Behind a crane scale's display, this half of the housing holds three AA cells (up to 14.5 x 50.5 mm) in series and closes over the back of the load link. With the origin at the middle of the seam plane, the link's back face, 26 mm wide, lies 61 mm left and 6 mm back, takes two M3 screws 15 mm apart at 13 mm up and must stay untouched below 4.5 mm up; the front half has a matching rebate and screw posts at (±34.5, ±30.5) that end 14 mm forward, and the circuit board's back is 15.5 mm forward. An overload sounder must be heard through the back, 32 mm up and 8 to 24 mm right. Contact plates 0.4 mm thick and 14.7 mm high stand at the cells' ends, with springs 6 mm long when fitted, and a flush door of 70 x 48.5 x 2.5 mm hooks in at the left by two 8 mm tongues 26 mm apart and snaps at the right, 39 mm from the middle; a reversed cell must do no harm, and 20,000 are needed a year.

It is moulded in ABS, with 2.5 mm walls and a depth of 21 mm. The cells lie side by side at 15 mm pitch in a pocket 57.9 x 45.5 mm and 15 mm deep, which leaves the board's space free.

Contacts drop into 0.55 mm slots, and openings in the pocket's 2 mm floor let their tags through. At each plus end a keeper stands 3.1 mm from the cell's axis: on both sides at the single contact, which leaves a gap of only 6.2 mm, and on one side where a contact bridges two cells. The pip passes, but a reversed cell's flat end is held off. Plus and minus signs are moulded in the floor.

A ledge 1.5 mm thick behind the opening's edge carries the door, with gaps for its tongues and catch. A scoop by the catch admits a fingernail.

Deep screw wells reach forward to the front half's posts, so short screws do. A lip 1.15 mm thick and 2 mm high laps the seam against dust and splashes, except beside the link cover. The link is held with 0.1 mm a side above its gauged part and cleared by 1 mm behind and 1.5 mm sideways below.

CAD program (CadQuery, mm):

```python
"""Rear shell."""

from math import radians, sqrt, tan
import cadquery as cq

CLEVIS_Z = 89.8
LINK_W, LINK_T = 26, 20
COVER_SCREW_Z = 62.5
COVER_SCREW_PITCH = 15
CASE_X, CASE_Z, SEAM_Y = 61, CLEVIS_Z + 49.5, 4
CASE_W, CASE_H, SIDE_R, CORNER_R, EDGE_R = 95, 81, 145, 9, 2
FRONT_D, REAR_D, WALL, DRAFT, RIB_DRAFT = 29, 21, 2.5, 1.5, 0.5
COVER_LEFT, COVER_H, COVER_Y, COVER_R, COVER_D = 17, 42, -1, 1, 13
LINK_SNUG, LINK_GAP = 0.1, 1  # the cover hugs the link above the neck and must not touch it below
LINK_SIDE_GAP = 1.5  # more room sideways, where the housing can turn on its screws; it relieves the cover's end wall
SADDLE_Y, SADDLE_REACH = 5.5, 22
COVER_BORE_D, COVER_BORE_R, COVER_FLOOR, COVER_BOSS_D = 7, 0.5, 1.8, 11
LIP_T = 1.15
LIP_H = 2
CASE_SCREWS = [(x, y) for x in (-34.5, 34.5) for y in (-30.5, 30.5)]
CLEAR_D = 3.4
POST_Z = 14
ROOT_R = 0.6
WELL_D = 6.2
WELL_WALL = 1.5
RIB_T = 1.3
SOUND_HOLE_D, SOUND_HOLES = 2, [(24 - 4 * k, 32) for k in range(5)]  # behind the overload sounder
BACK_Z = WALL - REAR_D
COVER_SCREWS = [(s * COVER_SCREW_PITCH / 2 - CASE_X, CLEVIS_Z + COVER_SCREW_Z - CASE_Z) for s in (-1, 1)]
CELL_L = 50.3
CELL_PITCH = 15
POCKET_DEEP = 15
POCKET_WALL = 2
CONTACT_T = 0.4
CONTACT_W = 13.5
BUTTON_H = 0.8
CELL_SPRING_L = 6
TAG_W = 3
SLOT_T = 0.55
KEEPER = 1.4
PIP_GAP = 6.2  # at a plus contact the keeper clears the pip and holds a reversed cell off; at a bridging contact it stands only on the side away from the other cell
SIGN_X, SIGN_L, SIGN_W, SIGN_DEEP = 20, 6, 1.2, 0.3  # plus and minus in the pocket's floor
POCKET_L, POCKET_W, FLOOR_Z = CELL_L + CELL_SPRING_L + BUTTON_H + 2 * CONTACT_T, 3 * CELL_PITCH + 0.5, BACK_Z + POCKET_DEEP
CELL_ROWS = [(k * CELL_PITCH, 1 if k else -1) for k in (-1, 0, 1)]  # y, and the x direction from minus to plus
CONTACT_SEATS = [(end, end * y, cells) for end in (1, -1) for y, cells in ((CELL_PITCH, 1), (-CELL_PITCH / 2, 2))]  # end, y, cells
DOOR_L, DOOR_W, DOOR_R, DOOR_PLAY, LEDGE, LEDGE_T = 70, 48.5, 3, 0.25, 2, 1.5
GATE_NOTCH_W, GATE_NOTCH = 8, 0.8  # room for the mark of the door's gate
TONGUE_W = 8
TONGUE_PITCH = 26
CLIP_W = 18
CLIP_X = 32.5
CLIP_SPAN = 6.5
SCOOP_L, SCOOP_W, SCOOP_DEEP = 4.5, 10, 1.3  # lets a nail under the lip
CATCH_X, CLIP_PRELOAD = CLIP_X + CLIP_SPAN, 0.2


def outline(inset=0):
    """The barrel-sided outline of the display housing."""
    side, top = CASE_W / 2 - inset, CASE_H / 2 - inset
    corner = sqrt((SIDE_R - inset) ** 2 - top**2) - SIDE_R + CASE_W / 2
    return (
        cq.Sketch()
        .segment((-corner, -top), (corner, -top))
        .arc((corner, -top), (side, 0.0), (corner, top))
        .segment((corner, top), (-corner, top))
        .arc((-corner, top), (-side, 0.0), (-corner, -top))
        .assemble()
        .vertices()
        .fillet(CORNER_R - inset)
    )


def shell_form(wall=0):
    """Housing and link cover of the rear shell; with a wall, the room inside them."""
    cover = (
        cq.Workplane("XY", origin=(wall - CASE_X / 2 - COVER_LEFT, COVER_Y, 0))
        .rect(CASE_X, COVER_H - 2 * wall)
        .extrude(COVER_D - wall, taper=DRAFT)
        .edges("not <Z")
        .fillet(COVER_R / 2 if wall else COVER_R)
    )
    housing = cq.Workplane("XY").placeSketch(outline(wall)).extrude(REAR_D - wall, taper=DRAFT)
    form = cover.union(housing).edges(">Z").fillet(EDGE_R / 2 if wall else EDGE_R)
    if not wall:
        root = cq.selectors.BoxSelector(
            (-CASE_W / 2, -COVER_H / 2 - 2, 1), (4 - CASE_W / 2, COVER_H / 2 + 2, COVER_D + 0.1)
        )
        form = form.edges(root).fillet(COVER_R)
    return form.mirror("XY")


def posts(places, d, tip, root):
    """Drafted round posts or wells, d across at the height tip."""
    wide = d / 2 + abs(root - tip) * tan(radians(RIB_DRAFT))
    post = cq.Solid.makeCone(
        d / 2, wide, abs(root - tip), cq.Vector(0, 0, tip), cq.Vector(0, 0, 1 if root > tip else -1)
    )
    return cq.Workplane("XY").pushPoints(places).eachpoint(lambda loc: post.moved(loc))


def post_roots(shell, places, z):
    return shell.edges("%CIRCLE").filter(
        lambda e: any((e.arcCenter() - cq.Vector(*spot, z)).Length < 1e-4 for spot in places)
    )


def flared_block(length, width, x=0, y=0, top=FLOOR_Z, deep=POCKET_DEEP):
    """A drafted block, length by width at the height top and wider below."""
    flare = 2 * deep * tan(radians(RIB_DRAFT))
    return (
        cq.Workplane("XY", origin=(x, y, top - deep))
        .rect(length + flare, width + flare)
        .extrude(deep, taper=RIB_DRAFT)
    )


def link_way(gap, side, draft, down):
    """The link's passage on one side of the neck: above it (-1) or below it (1)."""
    deep = LINK_T / 2 + gap - SEAM_Y
    half = LINK_W / 2 + side
    wide = half + deep * tan(radians(draft))
    return (
        cq.Workplane("XZ", origin=(-CASE_X, 0, 0))
        .polyline([(-wide, 0), (wide, 0), (half, -deep), (-half, -deep)])
        .close()
        .extrude(down * (COVER_H / 2 + 2))
    )


def saddle():
    """A cross wall just above the neck; with the upper wall it keeps the housing from turning on its screws."""
    return flared_block(2 * SADDLE_REACH, RIB_T, -CASE_X, SADDLE_Y, 0, FRONT_D)


def bare_shell():
    seat = SEAM_Y - LINK_T / 2
    shell = (
        shell_form()
        .cut(shell_form(WALL).cut(saddle()))
        # snug in the saddle and the cover's upper wall, clear in its lower wall
        .cut(link_way(LINK_SNUG, LINK_SNUG, RIB_DRAFT, -1))
        .cut(link_way(LINK_GAP, LINK_SIDE_GAP, DRAFT, 1))
        .union(posts(COVER_SCREWS, COVER_BOSS_D, seat, WALL / 2 - COVER_D))
        # counterbores for the screws that hold the shell on the link
        .cut(posts(COVER_SCREWS, COVER_BORE_D, seat - COVER_FLOOR, -COVER_D))
        .cut(posts(COVER_SCREWS, CLEAR_D, seat, seat - COVER_FLOOR))
    )
    return post_roots(shell, COVER_SCREWS, -COVER_D).fillet(COVER_BORE_R)


def cell_pocket():
    """Cell pocket with its contact slots and signs."""
    pocket = flared_block(POCKET_L - 2 * (SLOT_T + KEEPER), POCKET_W)
    for end, y, cells in CONTACT_SEATS:
        more = (cells - 1) * CELL_PITCH
        pocket = pocket.union(flared_block(SLOT_T, CONTACT_W + more, end * (POCKET_L - SLOT_T) / 2, y))
        pocket = pocket.union(
            flared_block(2 * (SLOT_T + KEEPER), TAG_W + more, end * (POCKET_L / 2 - SLOT_T - KEEPER), y)
        )
    for y, way in CELL_ROWS:
        pocket = pocket.union(flared_block(POCKET_L, PIP_GAP, 0, y))
        pocket = pocket.union(flared_block(POCKET_L / 2, CONTACT_W - 2 * KEEPER, -way * POCKET_L / 4, y))

    floor = cq.Workplane("XY", origin=(0, 0, FLOOR_Z))
    ribs = floor.rarray(1, CELL_PITCH, 1, 2).rect(CELL_L - 10, 1.4).extrude(-4.5, taper=DRAFT)
    bars = (
        floor.pushPoints([(s * SIGN_X, y) for y, _ in CELL_ROWS for s in (-1, 1)])
        .rect(SIGN_W, SIGN_L)
        .extrude(SIGN_DEEP)
    )
    crossbars = (
        floor.pushPoints([(way * SIGN_X, y) for y, way in CELL_ROWS])
        .rect(SIGN_L, SIGN_W)
        .extrude(SIGN_DEEP)
    )
    return pocket.cut(ribs).union(bars).union(crossbars)


def door_opening():
    """Door opening and nail scoop."""
    notch = DOOR_W / 2 + GATE_NOTCH
    scoop_top = SCOOP_L - SCOOP_DEEP / tan(radians(30))
    scoop = (
        cq.Workplane("XZ", origin=(CATCH_X, 0, -REAR_D))
        .polyline([(-SCOOP_L, 0), (SCOOP_L, 0), (scoop_top, SCOOP_DEEP), (-scoop_top, SCOOP_DEEP)])
        .close()
        .extrude(SCOOP_W / 2, both=True)
    )
    return (
        cq.Workplane("XY", origin=(DOOR_PLAY, 0, -REAR_D))  # the U-spring holds the door against the end with the tongues
        .rect(DOOR_L + 2 * DOOR_PLAY, DOOR_W + 2 * DOOR_PLAY)
        .extrude(WALL)
        .edges("|Z")
        .fillet(DOOR_R + DOOR_PLAY)
        .union(
            cq.Workplane("XY", origin=(0, 0, -REAR_D))
            .box(CATCH_X - CLIP_PRELOAD, CLIP_W + 2, WALL, centered=(False, True, False))
        )
        .union(
            cq.Workplane("XY", origin=(0, -notch, -REAR_D))
            .box(GATE_NOTCH_W, notch, WALL, centered=(True, False, False))
        )
        .union(scoop)
    )


lip = (
    cq.Workplane("XY")
    .placeSketch(outline(WALL - LIP_T))
    .extrude(LIP_H)
    .cut(cq.Workplane("XY").placeSketch(outline(WALL)).extrude(LIP_H))
    .cut(
        cq.Workplane("XY", origin=(-CASE_W, 0, 0))
        .box(CASE_W, COVER_H + 4, LIP_H, centered=(False, True, False))
    )
)
shell = bare_shell().union(lip).union(posts(CASE_SCREWS, WELL_D + 2 * WELL_WALL, POST_Z, BACK_Z))
shell = post_roots(shell, CASE_SCREWS, BACK_Z).fillet(ROOT_R)

ledge = (
    cq.Workplane("XY", origin=(0, 0, BACK_Z))
    .rect(DOOR_L + 2 * LEDGE, DOOR_W + 2 * LEDGE)
    .extrude(LEDGE_T)
    .edges("|Z")
    .fillet(DOOR_R + LEDGE)
    .cut(
        cq.Workplane("XY", origin=(-CLIP_X + 0.5 - 5, 0, BACK_Z))
        .rarray(1, TONGUE_PITCH, 1, 2)
        .rect(10, TONGUE_W + 1)
        .extrude(LEDGE_T)
    )
    .cut(
        cq.Workplane("XY", origin=(CLIP_X - 0.5 + 5, 0, BACK_Z))
        .rect(10, CLIP_W + 2)
        .extrude(LEDGE_T)
    )
)

flare = (POCKET_DEEP + POCKET_WALL) * tan(radians(RIB_DRAFT))
pocket_block = (
    cq.Workplane("XY", origin=(0, 0, BACK_Z))
    .placeSketch(
        cq.Sketch()
        .rect(POCKET_L + 2 * (POCKET_WALL + flare), POCKET_W + 2 * (POCKET_WALL + flare))
        .vertices()
        .fillet(POCKET_WALL + flare)
    )
    .extrude(POCKET_DEEP + POCKET_WALL, taper=RIB_DRAFT)
)

tag_slots = (
    cq.Workplane("XY", origin=(0, 0, FLOOR_Z))
    .pushPoints([(end * (POCKET_L / 2 - CONTACT_T), y) for end, y, _ in CONTACT_SEATS])
    .box(1.2, TAG_W + 1, POCKET_WALL, centered=(True, True, False))
)

result = (
    shell.union(ledge)
    .union(pocket_block)
    .cut(cell_pocket())
    .cut(door_opening())
    .cut(posts(CASE_SCREWS, WELL_D, POST_Z - POCKET_WALL, -REAR_D))
    .cut(posts(CASE_SCREWS, CLEAR_D, POST_Z, POST_Z - POCKET_WALL))
    .cut(posts(SOUND_HOLES, SOUND_HOLE_D, BACK_Z, -REAR_D))
    .cut(tag_slots)
)
```
